A 100 A tap-off unit has twelve places where a copper bar, 15 mm wide, must grip a 3 mm thick conductor that comes and goes: four on the trunking's bars and eight on the blades of its cover. Measured from the face of the copper bar that carries the contact, a trunking bar's edge stops at 30 to 30.8 mm and a blade's tip at 28 mm; the blades are 18 mm wide and swing in edgewise, drifting along the contact's length. A separate steel spring astride each contact presses either side with about 22 N, every cell is at least 26 x 20 mm and 48 mm deep, and current density may reach 3.5 A/mm²; at 10,000 units a year, 120,000 are needed.

One shape that suits both trunking bars and blades needs only one set of dies for 120,000 pieces a year. It is a lyre bent from 1.2 mm strip in a progressive die and multi-slide, then laser-welded to its bar round the foot and silver-plated together with it.

- **Material:** CuCr1Zr conducts well and keeps its strength when warm. The steel spring gives the force, so the jaw is formed to the 3 mm gap at which it sits.
- **Reach:** the leaves touch 37 mm above the foot. That is at least 6 mm onto a trunking bar and 9 mm onto a blade.
- **Fingers:** a 1.5 mm slit splits each leaf in two, so four fingers find their own contact. They keep 2 x 16.5 x 1.2 = 40 mm², or 2.5 A/mm².
- **Mouth:** the tips flare 30° to about 10 mm, to catch a conductor that is off centre. The ends are open, so a blade can drift lengthways.
- **Foot:** 15 mm wide like the bar, with bends of one thickness inside.

The part in CadQuery (millimetres):

```python
"""Contact jaw."""

from math import cos, radians, sin
import cadquery as cq

FAR = 250
BAR_T = 3
BAR_W = 15
JAW_W = 18
T, R, LEAN, TIP = 1.2, 1.2, 8, 6
NECK_R = 3.2
FLARE = 30
SLIT_W, SLIT_AT = 1.5, 10  # two fingers a leaf, from so far along the leg


def sind(angle):
    return sin(radians(angle))


def cosd(angle):
    return cos(radians(angle))


def chord(r, angle, way):
    """From one end of a bend to the other, the bend setting out in the direction way."""
    length = 2 * r * sind(abs(angle) / 2)
    return length * cosd(way + angle / 2), length * sind(way + angle / 2)


def lyre():
    """The bent strip, its foot on Z = 0 and its mouth along X."""
    strip = cq.Workplane("YZ").lineTo(half_foot, 0)
    way = 0
    # up the outside
    for angle, r, length in folds:
        y, z = chord(r + (T if angle > 0 else 0), angle, way)
        way += angle
        strip = strip.tangentArcPoint((y, z), relative=True).polarLine(length, way)
    # over the tip and back down the inside
    strip = strip.polarLine(T, way + 90)
    for angle, r, length in reversed(folds):
        strip = strip.polarLine(-length, way)
        way -= angle
        y, z = chord(r + (0 if angle > 0 else T), angle, way)
        strip = strip.tangentArcPoint((-y, -z), relative=True)
    half = strip.lineTo(0, T).close().extrude(JAW_W / 2, both=True)
    return half.mirror("XZ", union=True)


half_foot = BAR_W / 2 - R - T

# The legs are just so long that they close to the gap.
leg = (half_foot + (R + T + NECK_R) * cosd(LEAN) - NECK_R - T - BAR_T / 2) / sind(LEAN)

# From the end of the foot to a tip: each bend's angle and inner radius, and the straight after it.
folds = [(90 + LEAN, R, leg), (-LEAN - FLARE, NECK_R, TIP)]

# The height of the slit's lower end, in the middle plane of a leg.
slit_z = R + T + (R + T / 2) * sind(LEAN) + SLIT_AT * cosd(LEAN)

slit = (
    cq.Workplane("XZ")
    .center(0, slit_z + FAR / 2)
    .slot2D(FAR + SLIT_W, SLIT_W, 90)
    .extrude(BAR_W, both=True)
)

result = lyre().cut(slit)
```
